Cover the back of the small motor behind a haptic arm's wrist, 40 a year. Origin: the wrist centre, z forward along the motor's axis.

The metal carrier in front is 33 mm across and ends at z = -33. It has a 28.1 mm bore there, in which the motor's gear, 28 mm across, ends at z = -27. From there the motor is 22 mm across and ends at z = -83. The carrier has one radial M3 thread at z = -30.1 on the +x side.

A 4.5 mm lead comes from the front on the -x side, with its centre 18.8 mm from the axis. It plugs into the motor's side at z = -76 before the cover goes on. The motor makes some heat, and there is no fan. The wrist swings near the user's hand, so the cover must be light and smooth.

The lead is already plugged in when the cover arrives, so the cover needs a way to slide on over it. A duct, 9 mm wide outside and 5.4 mm inside, runs along the -x side and is open at the front. It takes the 4.5 mm lead and shields it from the hand.

Body, duct and slots in one piece suit sintered PA12 with a 1.8 mm wall, lacquered. The body continues the carrier's 33 mm and ends at z = -88, with a 4 mm edge radius. That leaves 3.7 mm round the motor and 3.2 mm behind it.

A 27.8 mm spigot enters the carrier's bore and centres the cover; it stops 0.3 mm short of the gear. The end of one M3 screw in the carrier's thread enters a hole in the spigot and holds it. Four slanting slots on each side let warm air out.

The part in CadQuery (millimetres):

```python
"""Motor hood. Its duct is open at the front, so it slides on over the lead when that is plugged in."""

import cadquery as cq

LEAD = 0.4  # lead-in chamfer of seats and shafts
GEAR_D = 28
GEAR_L = 16
SERVO_D = 22
CARRIER_D = 33
CARRIER_Z = (-33, 8.2)
CARRIER_FACE = -11
CARRIER_SCREW_Z, HOOD_END, HOOD_VENTS = -30.1, -88, (-48, -57, -66, -75)
HOOD_WALL, KEEL_W, KEEL_R = 1.8, 9, 23  # the duct under the hood, for the lead


def channel(reach, width, bottom, top, radius):
    """A block from the axis out to -x, with its low outer edge rounded."""
    return (
        cq.Workplane("XY", origin=(-reach, 0, bottom))
        .box(reach, width, top - bottom, centered=(False, True, False))
        .edges("<X and <Z")
        .fillet(radius)
    )


back, spigot_end = CARRIER_Z[0], CARRIER_FACE - GEAR_L - 0.3
hood = (
    cq.Workplane("XY", origin=(0, 0, HOOD_END))
    .circle(CARRIER_D / 2)
    .extrude(back - HOOD_END)
    .faces("<Z")
    .edges()
    .fillet(4)
    .faces(">Z")
    .workplane()
    .circle((GEAR_D - 0.2) / 2)
    .extrude(spigot_end - back)
    .faces(">Z")
    .edges()
    .chamfer(LEAD)
)
keel = channel(KEEL_R, KEEL_W, HOOD_END + 5, back, 4)
hood = hood.union(keel)

inside = CARRIER_D - 2 * HOOD_WALL
cavity = (
    cq.Workplane("XY", origin=(0, 0, HOOD_END + HOOD_WALL))
    .circle(inside / 2)
    .extrude(back - 2 - HOOD_END - HOOD_WALL)
    .faces("<Z")
    .edges()
    .fillet(2.2)
    .faces(">Z")
    .workplane()
    .circle((SERVO_D + 0.8) / 2)
    .extrude(spigot_end - back + 2)
)
duct = channel(KEEL_R - HOOD_WALL, KEEL_W - 2 * HOOD_WALL, HOOD_END + 5 + HOOD_WALL, spigot_end, 2.2)
hood = hood.cut(cavity).cut(duct)

vent = cq.Workplane("XY").box(19, 12, 2.6).rotate((0, 0, 0), (0, 1, 0), -30)
for side in (1, -1):
    for z in HOOD_VENTS:
        hood = hood.cut(vent.translate((0, side * CARRIER_D / 2, z)))

screw = cq.Workplane("YZ", origin=(CARRIER_D / 2, 0, CARRIER_SCREW_Z)).circle(3.2 / 2).extrude(-7)
hood = hood.cut(screw)

result = hood
```
